Eighteen cables and air tubes rise through the main axis of a robot arm, out of a fixed tube 55 mm across, and must be gripped high on the turning turret so that they can twist over a long length. This part stands in a 64 mm bore, 15 mm deep, whose upper face is the datum; the fixed tube ends 8 mm below that face and must not be touched, nor must the tube's shaft seal, whose back lies at the lower end of the bore. A slit rubber disc, 66 mm across and 12 thick, grips the lines about 210 mm above the datum once it is squeezed by 2 mm under a flat ring with four M3 screws on a 73 mm circle. The only load is the pull and twist of the lines as the turret turns 180 degrees either way, in oil mist; ten are needed a year.

A plain round column does the whole job, so it is turned from 6061 tube and then drilled for the ring's screws.

The foot is a spigot of 63.92 mm that enters the 64 mm bore by 14 mm, 1 mm short of the seal, and is glued there. A shoulder above it, 68 mm across, sets the height. The bore of 60 mm passes the 55 mm fixed tube with 2.5 mm all round, so the column covers the tube's mouth without rubbing.

The wall is 4 mm, too thin for the M3 threads. The top 16 mm is therefore an 80 mm head. Its 66 mm recess is 10 mm deep: the 12 mm disc stands 2 mm proud, and the ring squeezes it by that much onto the lines. A ledge 3 mm wide supports the disc from below. The top lies 215 mm above the datum.

The model, in FreeCAD:

```python
"""Cable tower. It covers the mouth of the cable tube, and holds the harness high enough on the turret for it to twist over its whole length.

The datum, the upper face of the bore that it stands in, is at z = 215 (MOTOR_PAD_Z); the top is at z = 430.
"""

import math
import FreeCAD as App
import Part
from FreeCAD import Vector

FIT, LEAD = 0.04, 0.5  # what comes off the spigot's radius; lead-in chamfer
PITCH = {3: 0.5, 4: 0.7, 5: 0.8, 6: 1, 8: 1.25, 10: 1.5, 12: 1.75, 14: 2, 16: 2, 20: 1.5}  # M20 is a fine thread
TAP_DRILL = {3: 2.5, 4: 3.3, 5: 4.2, 6: 5, 8: 6.8, 10: 8.5, 12: 10.2, 14: 12, 16: 14, 20: 18.5}
DRILL_POINT = 140
GEAR_BEARING, GEAR_BEARING_Z = (65, 85, 10), 181  # 6813
TUBE_SEAL = (55, 80, 8)
MOTOR_PAD_Z = 215
TOWER_SPIGOT = 64
TOWER_BORE = 60
TOWER_D = 68
TOWER_HEAD = 80
TOWER_HEAD_H = 16
TOWER_TOP = 430
TOWER_GROMMET = 66
TOWER_GROMMET_SET = 10
TOWER_PCD = 73
Z = Vector(0, 0, 1)


def polar(r, angle):
    return r * math.cos(math.radians(angle)), r * math.sin(math.radians(angle))


def bolts(pcd, count, start=0):
    return [polar(pcd / 2, start + 360 * k / count) for k in range(count)]


def turned(profile):
    """Revolves a profile of (radius, height) about the Z axis."""
    points = [Vector(r, 0, z) for r, z in profile]
    return Part.Face(Part.makePolygon(points + points[:1])).revolve(Vector(0, 0, 0), Z, 360)


def tapped(spots, screw, depth):
    """The cutters of blind tapped holes, whose mouths face up."""
    r, core = screw / 2, TAP_DRILL[screw] / 2
    drilled = depth + 2.5 * PITCH[screw]  # Depth of the drill's full diameter.
    tip = drilled + core / math.tan(math.radians(DRILL_POINT / 2))
    cutter = turned([(0, 0), (r, 0), (r, -depth), (core, -depth), (core, -drilled), (0, -tip)])
    return [cutter.translated(spot) for spot in spots]


SEAL_TOP = GEAR_BEARING_Z + GEAR_BEARING[2] + TUBE_SEAL[2] + 1
TOWER_R, TOWER_SEAT = (TOWER_SPIGOT - 2 * FIT) / 2, TOWER_TOP - TOWER_GROMMET_SET
TOWER_OUTSIDE = [(TOWER_R - LEAD, SEAL_TOP + 1), (TOWER_R, SEAL_TOP + 1 + LEAD), (TOWER_R, MOTOR_PAD_Z), (TOWER_D / 2, MOTOR_PAD_Z), (TOWER_D / 2, TOWER_TOP - TOWER_HEAD_H - 6),
                 (TOWER_HEAD / 2, TOWER_TOP - TOWER_HEAD_H), (TOWER_HEAD / 2, TOWER_TOP)]
TOWER_INSIDE = [(TOWER_GROMMET / 2 + LEAD, TOWER_TOP), (TOWER_GROMMET / 2, TOWER_TOP - LEAD), (TOWER_GROMMET / 2, TOWER_SEAT), (TOWER_BORE / 2, TOWER_SEAT)]
TOWER_THREADS = tapped([Vector(x, y, TOWER_TOP) for x, y in bolts(TOWER_PCD, 4, 45)], 3, 8)

tower = turned([*TOWER_OUTSIDE, *TOWER_INSIDE, (TOWER_BORE / 2, SEAL_TOP + 1)])
result = tower.cut(TOWER_THREADS)
Part.show(result)
```
